At the top of a chain lift, an idling sprocket turns with a shaft in two pedestal bearings. Design the shaft. All positions are from the chain's middle plane.

- The bearings have 25 mm bores and are centred 72 mm to each side. Their inner rings reach out to 94, with locking screws at 89.
- The sprocket has a 25 mm bore with an 8 mm keyway. Its hub runs from 4.4 mm on one side to 25.4 on the other. It takes a standard 8 x 7 key and has its own set screw.
- Two chain strands pull down with 1,180 N each, 2,360 N in all, at the middle plane.
- Speed is up to 126 rpm, reversing at each stroke.
- Column walls stand 153 mm to each side.
- Some powder dust; 150 a year.

Bearings and sprocket share one bore and are held by screws, so the shaft needs no shoulders. A plain C45 bar is faced, chamfered 1 mm, given its key seat and ground centreless to 24.98 mm, which slides into the 25 mm bores.

At 196 mm it ends 4 mm past each inner ring, so the locking screws bear on full diameter.

The key seat is 25 mm long and 4 deep, and lies 2.4 mm inside both ends of the hub. It is also the weakest section. The load bends the shaft with 2,360 x 144 / 4 = 85,000 N mm; over about 1,250 mm³ that gives 68 MPa, low enough for C45 in rotating bending.

The part in build123d (millimetres):

```python
"""Top shaft."""

from functools import cache
from build123d import *

SHAFT_BORE = 25
SHAFT_D = 24.98
KEY_W, KEY_H, KEY_DEPTH = 8, 7, 4  # DIN 6885 A for a 25 shaft
SPROCKET_KEY = (-10.5, 25)
IDLER_L = 196
CUT = Mode.SUBTRACT


def keyway(middle, length):
    """A key's outline on the floor of its seat, on the +x side of a shaft along z."""
    with BuildSketch(Plane.YZ.offset(SHAFT_BORE / 2 - KEY_DEPTH)) as sketch:
        with Locations((0, middle)):
            SlotOverall(length, KEY_W, rotation=90)
    return sketch.sketch


@cache
def make_top_shaft():
    with BuildPart() as p:
        Cylinder(SHAFT_D / 2, IDLER_L)
        chamfer(p.edges().filter_by(GeomType.CIRCLE), 1)
        extrude(keyway(*SPROCKET_KEY), amount=KEY_H, mode=CUT)
    return p.part


result = make_top_shaft()
```
